- Closes the gearbox in each foot of a toy robot and carries one end of the wheel shaft; 100,000 a year.
- Datum, mm: wheel axis at y 0, z 0; gear train along y; x along the shafts, outward.
- The case's rim lies at x 11.6, y −12.2 to 47, z ±12.2. Its screw bosses, at (y 9, z 14.4) and (29, −14.4), have 5 diameter spigots 0.8 proud.
- Two gears end at x 7.8 (y 25) and x 11.2 (y 12.5), on 2 diameter loose pins that reach x 16. The last gear's collar ends at x 11.45.
- The motor's face is at x −0.6, centred on y 37.5; it must not creep forward.
- The acetal wheel's hub, 7 diameter, reaches in to x 12.5 and turns at 140 rpm with 6 N on it. The wheel's face stands at x 17.4.

The lid is a 2 mm plate that does its neighbours' holding, so no clips or washers are needed. Posts reach down to 0.1 mm above each loose gear. Two more touch the motor's face and keep it home.

The pins end in blind holes of 2.05 mm, inside bosses that close at x 16.9, and so cannot wander out.

For the wheel's hub, a 9.8 mm boss rises to x 17.1 and makes the bearing 4.6 mm long. The pressure is 6 / (7 × 4.6) = 0.19 MPa. The wheel's face runs against the boss's end, with 0.3 mm between them as room for the nylon to swell.

PA6 is tough, and acetal runs well in it when greased. All posts and bores lie along x, so the mould simply opens. Recesses of 5.2 mm drop over the case's spigots and align the bearings.

The model, in CadQuery:

```python
"""Foot gear lid."""

import math
import cadquery as cq

wall = 2
draft = 1
pin_draft = 0.6
gap = 0.15  # on the diameter, between the wheel's hub and its bearing
clear_d = 2.9
boss_d = 5.8
spigot_d = 5


def lean(length, degrees=draft):
    return abs(length) * math.tan(math.radians(degrees))


def peg(at, d, root, tip, taper=pin_draft):
    """A boss, pin or hole along x, of diameter d at its tip, wider toward its root."""
    return cq.Solid.makeCone(
        d / 2 + lean(tip - root, taper), d / 2, abs(tip - root),
        cq.Vector(root, *at), cq.Vector(tip - root, 0, 0),
    )


def rods(points, d, start, end):
    return cq.Workplane("YZ", origin=(start, 0, 0)).pushPoints(points).circle(d / 2).extrude(end - start)


module = 0.5
wheel_teeth = 40
pinion_teeth = 10
stage = module * (wheel_teeth + pinion_teeth) / 2
gear_width, layer, first_layer = 3, 3.4, 1.4
gear_pin_d, gear_pin_length, gear_pin_x, pin_play, gear_post_d = 2, 18, -2, 0.05, 3.8  # the pins lie trapped between case and lid
journal_d = 7
journal_draft = 0.5
journal_boss_d = 9.8
foot_lid_boss_x = 17.1
case_r = 12.2
motor_x = -0.6
motor_flats = 15
gears = 2
motor = 3 * stage
screws = [(9, 14.4), (29, -14.4)]


def layer_x(k):
    return first_layer + k * layer


top, end = layer_x(gears + 1), foot_lid_boss_x
case_end = motor + motor_flats / 2 + 2
case_bend, end_bend = case_r - 0.1, 5

# Place and layer of each compound gear, from the motor on.
gear_pins = [((stage * (gears - k), 0), k) for k in range(gears)]

lid = (
    cq.Workplane("YZ", origin=(top, 0, 0))
    .moveTo(case_bend - case_r, -case_r)
    .lineTo(case_end - end_bend, -case_r)
    .tangentArcPoint((end_bend, end_bend))
    .lineTo(case_end, case_r - end_bend)
    .tangentArcPoint((-end_bend, end_bend))
    .lineTo(case_bend - case_r, case_r)
    .tangentArcPoint((-case_bend, -case_bend))
    .lineTo(-case_r, case_bend - case_r)
    .tangentArcPoint((case_bend, -case_bend))
    .close()
    .extrude(wall, taper=draft)
    .union(rods(screws, boss_d + 1.6, top, top + wall))
)
for p, k in gear_pins:
    lid = lid.union(peg(p, gear_post_d, top + 1, layer_x(k + 1) + gear_width + 0.1, 0.5))
for s in (1, -1):
    lid = lid.union(peg((motor + 1, s * 7.2), 3, top + 1, motor_x))
lid = lid.cut(rods(screws, spigot_d + 0.2, top - 1, top + 0.8)).cut(rods(screws, clear_d, top, top + 3))

part = lid.union(peg((0, 0), journal_boss_d, top + 1, end))
for p, _ in gear_pins:
    part = part.union(peg(p, 4.6, top + 1, end - 0.2))
for p, _ in gear_pins:
    part = part.cut(peg(p, gear_pin_d + pin_play, 2, gear_pin_x + gear_pin_length + 0.05))
journal_bore = peg((0, 0), journal_d + gap - 2 * lean(end - top, journal_draft), end, top, journal_draft)

result = part.cut(journal_bore)
```
